First gear of a small servo's reduction, fixed to the motor's shaft. Datum: the motor's front face, on its axis.
- Shaft: steel, 1.0 mm, ending at 2.7 mm. The motor's nose reaches 0.6 mm, and a fixed ceiling stands at 2.9 mm.
- Drives a brass wheel of 37 teeth, module 0.3, 20°, profile shift −0.5, at 6.75 mm centre distance. The wheel lies from 1.6 to 2.6 mm.
- Reduction wanted: about 4.6 : 1.
- 3.6 mN·m at stall, about 16,700 rpm running free, both directions, greased.
- Must never slip on the shaft. The shaft can be backed at its rear end during fitting.
- 20,000 a year.

At this centre distance and module the two gears share 45 teeth, so the pinion has 8. Unshifted, so few teeth would be badly undercut. A shift of +0.5 nearly cures that and balances the wheel's −0.5. The tips are shortened by 0.12 module, to 3.23 mm across, so that they don't end in points.

The tooth force is only about 3 N, so free-cutting brass is enough, turned from rod and hobbed. The teeth run the full 1.8 mm, from 0.9 to 2.7 mm above the motor, and cover the wheel with margin at both sides.

A screw or key has no room on a 1 mm shaft, so the pinion is pressed on. The bore is 0.985 mm and leaves 0.48 mm of brass under the teeth. The stall torque needs only about 14 MPa of grip at a friction of 0.1, far less than this press gives. A 0.15 mm chamfer at the end that goes on first guides it.

The model, in build123d:

```python
"""Motor pinion. z = 0 is its outer end, 2.7 mm from the motor's front face, and z points toward the motor.
Its top goes onto the shaft first; the punch stops on the shaft's end."""

from collections import namedtuple
from math import acos, cos, pi, radians, sin, tan
from build123d import *

Gear = namedtuple("Gear", "teeth shift topping thinning")  # profile shift and topping in modules, thinning in mm off each tooth
MODULE = 0.3
PINIONS = [Gear(8, 0.5, 0.12, 0.015), Gear(10, 0.5, 0.05, 0.015), Gear(8, 0.56, 0.14, 0.008), Gear(13, 0.7, 0.05, 0.006)]
PRESS = 0.015
SMALL_LEAD_IN = 0.15
MOTOR_PINION_L = 1.8
MOTOR_SHAFT = 1


def polar(radius, angle):
    return radius * cos(angle), radius * sin(angle)


def tip_d(gear):
    return MODULE * (gear.teeth + 2 + 2 * gear.shift - 2 * gear.topping)


def toothed(gear):
    """Involute teeth of 20 degrees, the first on +x."""
    teeth, pressure, pitch = gear.teeth, radians(20), MODULE * gear.teeth / 2
    base, root, tip = pitch * cos(pressure), pitch + MODULE * (gear.shift - 1.25), tip_d(gear) / 2
    thickness, foot = MODULE * (pi / 2 + 2 * gear.shift * tan(pressure)) - gear.thinning, max(base, root)

    def flank(radius, middle, side):
        roll = acos(min(base / radius, 1))
        return polar(radius, middle + side * (thickness / (2 * pitch) + tan(pressure) - pressure - tan(roll) + roll))

    with BuildSketch() as outline:
        with BuildLine():
            for k in range(teeth):
                middle, following = 2 * pi * k / teeth, 2 * pi * (k + 1) / teeth
                for side in (-1, 1):
                    ThreePointArc(*[flank(radius, middle, side) for radius in (foot, (foot + tip) / 2, tip)])
                    if root < foot:
                        Line(flank(root, middle, side), flank(foot, middle, side))
                RadiusArc(flank(tip, middle, -1), flank(tip, middle, 1), -tip)
                RadiusArc(flank(root, middle, 1), flank(root, following, -1), -root)
        make_face()
    return outline.sketch


def turned(points):
    """The section of a round piece, from (radius, height) corners."""
    with BuildSketch(Plane.XZ) as section:
        with BuildLine():
            Polyline(*points, close=True)
        make_face()
    return section.sketch


def seat(d, depth, lead_in):
    """A flat-bottomed hole with a chamfered mouth, from z = 0 down."""
    with BuildPart() as hole:
        revolve(turned([(0, 0), (d / 2 + lead_in, 0), (d / 2, -lead_in), (d / 2, -depth), (0, -depth)]), Axis.Z)
    return hole.part


with BuildPart() as pinion:
    extrude(toothed(PINIONS[0]), MOTOR_PINION_L)
    with Locations((0, 0, MOTOR_PINION_L)):
        add(seat(MOTOR_SHAFT - PRESS, MOTOR_PINION_L, SMALL_LEAD_IN), mode=Mode.SUBTRACT)

result = pinion.part
```
